An obstacle sensor on a quadcopter's roof needs the lower part of its case, which also carries it on the roof. From the centre of the joint with the lid, z up, that lid has a rim of 30.6 x 27 mm at z 0; a circuit board 0.8 mm thick lies with its underside at z -3, and 1.4 mm screws must pass from below through its holes at (±12, ±10.4) into the lid. Four tubes 6 mm in diameter leave level with the joint through the middle of each side; the roof's seat is at z -9.5, 19 x 11 mm, with 1.4 mm screws rising at x ±5.6 to z -6.6 and a 3.6 x 5.8 mm hole between them for three wires. The sensor weighs 7 g and gets knocked in crashes; make 200,000 a year.

Board, tubes and roof fix most heights here; what is left is to join them with little plastic. I mould it in ABS with 1.05 mm walls, the core forming the inside and the cavity the underside.

A shallow tray, 6.15 mm deep, holds the board. From it a hollow neck of 17 x 9 mm reaches down to the roof, narrower than the seat so that it stands inside it. Two bosses in the neck take the roof screws, in pilots 3.7 mm deep, and end 1.9 mm below the board. Standing free, they would be only 0.3 to 0.5 mm off the neck's end walls, and core steel that thin and 3.5 mm tall would soon break; so a block 2.9 mm wide, almost the boss's full width, fills each gap up to the boss's top. The plastic between pilot and outside is then about 2.4 mm thick, and may sink a little at the neck's ends.

Four wider bosses carry the board at z -3. They are counterbored from below, so the screw heads are sunk and bear on 1 mm of plastic; one screw then holds base, board and lid together. A pocket between each of these bosses and the tray's corner would be 0.6 mm wide, too thin for the core as well, so the corner is filled up to z -3. The sides have half-round seats of 6.1 mm for the tubes, open at the joint, so the tubes drop in and no slides are needed. The wires pass straight down through the neck's floor.

CAD program (CadQuery, mm):

```python
"""Head base."""

import math
import cadquery as cq

WALL = 1.0
STOUT = 1.05
DRAFT, SEAM = 0.7, 0.2  # degrees; the chamfer that marks a seam
SMALL_PILOT, SMALL_CLEAR, SMALL_HEAD, SMALL_BOSS = 1.1, 1.5, 3.2, 3.0  # for 1.4 tapping screws
HEAD_AT, CASE_W, CASE_L, CASE_H, CASE_R = (0, -33.3, 55.2), 30.6, 27, 12.3, 2.3
CASE_SCREWS = (12, 10.4)
EMITTER_D = 6
NECK_W, NECK_L, NECK_SCREW_X, SEAT_Z, NECK_HOLE = 17, 9, 5.6, 45.7, (3.6, 5.8)
CASE_BOARD_Z = -3.0


def lean(height, draft=DRAFT):
    return abs(height) * math.tan(math.radians(draft))


def pad(w, l, z0, z1, draft=DRAFT):
    """The rectangle lies at z0, and narrows toward z1."""
    by = 2 * lean(z1 - z0, draft)
    return (
        cq.Workplane("XY", origin=(0, 0, z0))
        .rect(w, l)
        .workplane(offset=z1 - z0)
        .rect(w - by, l - by)
        .loft(ruled=True)
    )


def cone(d0, d1, z0, z1):
    return cq.Solid.makeCone(d0 / 2, d1 / 2, abs(z1 - z0), cq.Vector(0, 0, z0), cq.Vector(0, 0, z1 - z0))


def boss(d, tip, root):
    """d across at its tip, and thicker toward its root; also the core pin of a drafted hole."""
    return cone(d, d + 2 * lean(root - tip), tip, root)


def pilot(d, start, end):
    """The drafted hole in which a screw cuts its thread; d across at half its depth."""
    return cone(d + lean(end - start), d - lean(end - start), start, end)


def place(shape, points):
    """A copy of the shape at each point."""
    return cq.Workplane("XY").pushPoints(points).eachpoint(shape)


CASE_HOLES = [(sx * CASE_SCREWS[0], sy * CASE_SCREWS[1]) for sx in (-1, 1) for sy in (-1, 1)]
CASE_SCREW_Z, NECK_FOOT = CASE_BOARD_Z - WALL, SEAT_Z - HEAD_AT[2]
EMITTERS = [(270, CASE_L / 2), (0, CASE_W / 2), (90, CASE_L / 2), (180, CASE_W / 2)]  # direction, distance of the face


def case_half(wall):
    """The lower half of the case, or the room in it."""
    half = pad(CASE_W - 2 * wall, CASE_L - 2 * wall, 0, wall - CASE_H / 2, 1)
    half = half.faces("<Z").edges("|Y").fillet(CASE_R - wall)
    return half if wall else half.faces(">Z").edges().chamfer(SEAM)


def emitter_seat(angle, reach):
    return (
        cq.Workplane("YZ", origin=(reach - 1.5, 0, 0))
        .circle((EMITTER_D + 0.1) / 2)
        .extrude(2.5)
        .rotate((0, 0, 0), (0, 0, 1), angle)
    )


def case_neck(wall):
    sections = [
        cq.Sketch()
        .rect(NECK_W + 2 * (grow - wall), NECK_L + 2 * (grow - wall))
        .vertices()
        .fillet(NECK_L / 2 - 0.3 + grow - wall)
        .moved(cq.Location(cq.Vector(0, 0, z + wall)))
        for grow, z in ((0, NECK_FOOT), (0.15, 0.3 - CASE_H / 2))
    ]
    return cq.Workplane("XY").placeSketch(*sections).loft(ruled=True)


def make_head_base():
    screws = [(x, 0) for x in (-NECK_SCREW_X, NECK_SCREW_X)]
    room = (
        case_half(STOUT)
        .union(case_neck(STOUT))
        .cut(place(boss(SMALL_HEAD + 2 * WALL, CASE_BOARD_Z, NECK_FOOT), CASE_HOLES))
        .cut(place(boss(SMALL_BOSS, NECK_FOOT + 4.6, NECK_FOOT), screws))
    )
    # Blocks join the bosses to the tray's corners and the neck's ends, where the core would be too thin to last
    half = SMALL_BOSS / 2 - 0.05
    case_block = pad(0.25 * CASE_SCREWS[0], 0.25 * CASE_SCREWS[1], CASE_BOARD_Z, NECK_FOOT)
    neck_block = pad(0.4 * NECK_SCREW_X, 2 * half, NECK_FOOT + 4.6, NECK_FOOT, -DRAFT)
    room = room.cut(place(case_block.val(), [(1.125 * x, 1.125 * y) for x, y in CASE_HOLES]))
    room = room.cut(place(neck_block.val(), [(1.2 * x, 0) for x, _ in screws]))

    base = case_half(0).union(case_neck(0)).cut(room)
    base = base.cut(place(boss(SMALL_HEAD + 0.2, CASE_SCREW_Z, NECK_FOOT), CASE_HOLES))
    for angle, reach in EMITTERS:
        base = base.cut(emitter_seat(angle, reach))
    base = base.cut(place(pilot(SMALL_PILOT, NECK_FOOT, NECK_FOOT + 3.7), screws))
    holes = (
        cq.Workplane("XY")
        .rect(*NECK_HOLE)
        .pushPoints(CASE_HOLES)
        .circle(SMALL_CLEAR / 2)
        .extrude(NECK_FOOT)
    )
    return base.cut(holes)


result = make_head_base()
```
